On the driven side of a camera cradle, one piece must join the tilt motor's flange to the camera's slide and house the 80 x 72 control board, held by M3 screws 68 x 58 apart, in the rain; ten are built a year. From the tilt axis, x to the rear and z up, the 88 mm flange has a 36 mm spigot, six M4 threads on a 64 mm circle, the first 30 degrees from x, and a 3 mm dowel at x -32, and on a plane 22 mm inside its face the slide takes M5 screws at (68, -7), (68, -31) and (82, -19), and a rod holder takes two at (121, -37) and (121, -1). Cables arrive through the flange's hollow middle and leave by M8 sockets, two to the rear and one toward the lens below the axis, screw heads under the box rise to z -75.7, and the joint carries 8.7 N m and, in a crash stop, 2.5 kN along its axis.

Flange, slide and board all want one stiff, tight body, so it is milled from 22 mm plate on both sides. A casting would need a pattern for ten a year, and its mating faces would be machined anyway.

From the camera's side a 74 mm recess leaves an 8 mm wall for the six M4 screws; 2.5 kN is about 420 N on each. A cap with an O-ring closes the recess, on two M3 screws 44 mm apart. From the other side a pocket of 94 x 84, 16 mm deep, takes the board on four bosses and leaves a 6 mm floor for the M5 screws. A ledge 3 mm wide round its mouth carries a gasket, under a lid on four M4 screws. The M5 screws and the cap's M3 screws need O-rings under their heads, as their holes lead out to the wet side.

A slanting 11 mm tunnel brings the harness from the recess into the pocket, out of the rain. The front is rounded to the flange's 44 mm radius. The lower edge stops at z -74, 1.7 mm above the screw heads.

The part in CadQuery (millimetres):

```python
"""Tilt box. The tilt axis is y; the motor flange's face lies at y = -89, and the slide's plane at y = -67."""

import math
import cadquery as cq

BARREL_D = 88
BARREL_L = 84
RING_T = 10
OUTPUT_T = 8
OUTPUT_GAP = 1
OUTPUT_Z = -(RING_T + OUTPUT_GAP + OUTPUT_T)
OUTPUT_PCD = 64
OUTPUT_WALL = 8
SPIGOT_D = 36
PIN_SLIP = 3.1
TINE_Y = 150
HUB_BORE = 74
HUB_CAP_PITCH = 44
SIDE_Y = TINE_Y - BARREL_L / 2 + OUTPUT_Z
TBOX_T, TBOX_REAR, TBOX_LOW, TBOX_NOSE = 22, 176, -74, 210  # the nose's round ends at this angle
TBOX_ROOM, TBOX_ROOM_AT, TBOX_FLOOR, TBOX_BOSS = (94, 84), (107, -19), 6, 4
TUNNEL, TUNNEL_D, TUNNEL_ANGLE, TUNNEL_L = (63, -81.5, 9), 11, 13, 36  # the harness's way from the hub to the board
TLID_PITCH = (108, 77)
LEDGE_W = 3
LEDGE_DEPTH = 1
CONTROL_PITCH = (68, 58)
REAR_PLUGS, LENS_PLUG_AT, PLUG_Y = (12, -41), 36, -79
INNER_Y = -SIDE_Y + TBOX_T
SLIDE_SCREWS = ((68, -7), (68, -31), (82, -19))
ROD_X = 104
ROD_BLOCK_SCREWS = (-37, -1)
PITCH = {3: 0.5, 4: 0.7, 5: 0.8, 6: 1, 8: 1.25, 10: 1.5, 12: 1.75}
CLEAR = {3: 3.4, 4: 4.5, 5: 5.5, 6: 6.6, 8: 9, 10: 11}
UP = (0, 0, 1)
FAR = (0, 1, 0)


def sind(angle):
    return math.sin(math.radians(angle))


def cosd(angle):
    return math.cos(math.radians(angle))


def facing(y, at=(0, 0)):
    """A workplane at this y, with its normal towards -y and its origin at this x and z."""
    return cq.Workplane("XZ", origin=(at[0], y, at[1]))


def pocket(size, radius, depth):
    return facing(-SIDE_Y, TBOX_ROOM_AT).rect(*size).extrude(-depth).edges("|Y").fillet(radius)


def tapped(places, d, depth):
    """Blind threads, with the tap drill's run-out under them."""
    return places.cboreHole(round(d - PITCH[d], 1), d, depth, depth + 3 * PITCH[d])


NOSE_OUT = cq.Vector(cosd(TBOX_NOSE), 0, sind(TBOX_NOSE))
NOSE_ALONG = cq.Vector(-sind(TBOX_NOSE), 0, cosd(TBOX_NOSE))
LENS_PLUG = NOSE_OUT * (BARREL_D / 2) + NOSE_ALONG * LENS_PLUG_AT + cq.Vector(0, PLUG_Y + 3, 0)
FLOOR_Y = INNER_Y - TBOX_FLOOR
ROD_BLOCK_HOLES = [(ROD_X + 17, z) for z in ROD_BLOCK_SCREWS]
TUNNEL_OUT = cq.Vector(cosd(TUNNEL_ANGLE), -sind(TUNNEL_ANGLE), 0)
LEDGE = [size + 2 * LEDGE_W for size in TBOX_ROOM]

r = BARREL_D / 2
nose = NOSE_OUT * r
chin = nose + NOSE_ALONG * ((TBOX_LOW - nose.z) / NOSE_ALONG.z)
nose_mid = (90 + TBOX_NOSE) / 2

box = (
    facing(-SIDE_Y)
    .moveTo(0, r)
    .threePointArc((r * cosd(nose_mid), r * sind(nose_mid)), (nose.x, nose.z))
    .lineTo(chin.x, TBOX_LOW)
    .lineTo(TBOX_REAR, TBOX_LOW)
    .lineTo(TBOX_REAR, r)
    .close()
    .extrude(-TBOX_T)
    .edges("|Y")
    .filter(lambda e: e.Center().x > r or e.Center().z < -r)
    .fillet(5)
)
box = box.cut(pocket(TBOX_ROOM, 5, TBOX_T - TBOX_FLOOR))
box = box.cut(pocket(LEDGE, 5 + LEDGE_W, LEDGE_DEPTH))
box = box.union(
    facing(FLOOR_Y, TBOX_ROOM_AT).rarray(*CONTROL_PITCH, 2, 2).circle(3.5).extrude(TBOX_BOSS)
)

box = box.copyWorkplane(facing(INNER_Y)).circle(HUB_BORE / 2).cutBlind(TBOX_T - OUTPUT_WALL)
box = box.copyWorkplane(cq.Workplane(cq.Plane(TUNNEL, UP, TUNNEL_OUT))).hole(TUNNEL_D, TUNNEL_L)
box = (
    box.copyWorkplane(facing(-SIDE_Y))
    .pushPoints([(0, 0)])
    .hole(SPIGOT_D, OUTPUT_WALL)
    .polarArray(OUTPUT_PCD / 2, 30, 360, 6)
    .hole(CLEAR[4], OUTPUT_WALL)
    .pushPoints([(-OUTPUT_PCD / 2, 0)])
    .hole(PIN_SLIP, OUTPUT_WALL)
    .pushPoints([(s * HUB_CAP_PITCH / 2, 0) for s in (-1, 1)])
    .hole(3, OUTPUT_WALL)
)
box = tapped(box.copyWorkplane(facing(-SIDE_Y, TBOX_ROOM_AT)).rarray(*TLID_PITCH, 2, 2), 4, 8)
box = tapped(box.copyWorkplane(facing(FLOOR_Y - TBOX_BOSS, TBOX_ROOM_AT)).rarray(*CONTROL_PITCH, 2, 2), 3, 6)
box = (
    box.copyWorkplane(facing(FLOOR_Y))
    .pushPoints([*SLIDE_SCREWS, *ROD_BLOCK_HOLES])
    .hole(CLEAR[5], TBOX_FLOOR)
)
box = (
    box.copyWorkplane(cq.Workplane("YZ", origin=(TBOX_REAR, 0, 0)))
    .pushPoints([(PLUG_Y, z) for z in REAR_PLUGS])
    .cboreHole(6.8, 8, 10, 24)
)

# The lens plug's hole ends in the drill's point.
lens_hole = (
    cq.Workplane(cq.Plane(LENS_PLUG, NOSE_ALONG, FAR))
    .polyline([(0, 0), (4, 0), (4, -10), (3.4, -10), (3.4, -50), (0, -50 - 0.3 * 6.8)])
    .close()
    .revolve(360, (0, 0), (0, 1))
)
box = box.cut(lens_hole)

result = box
```
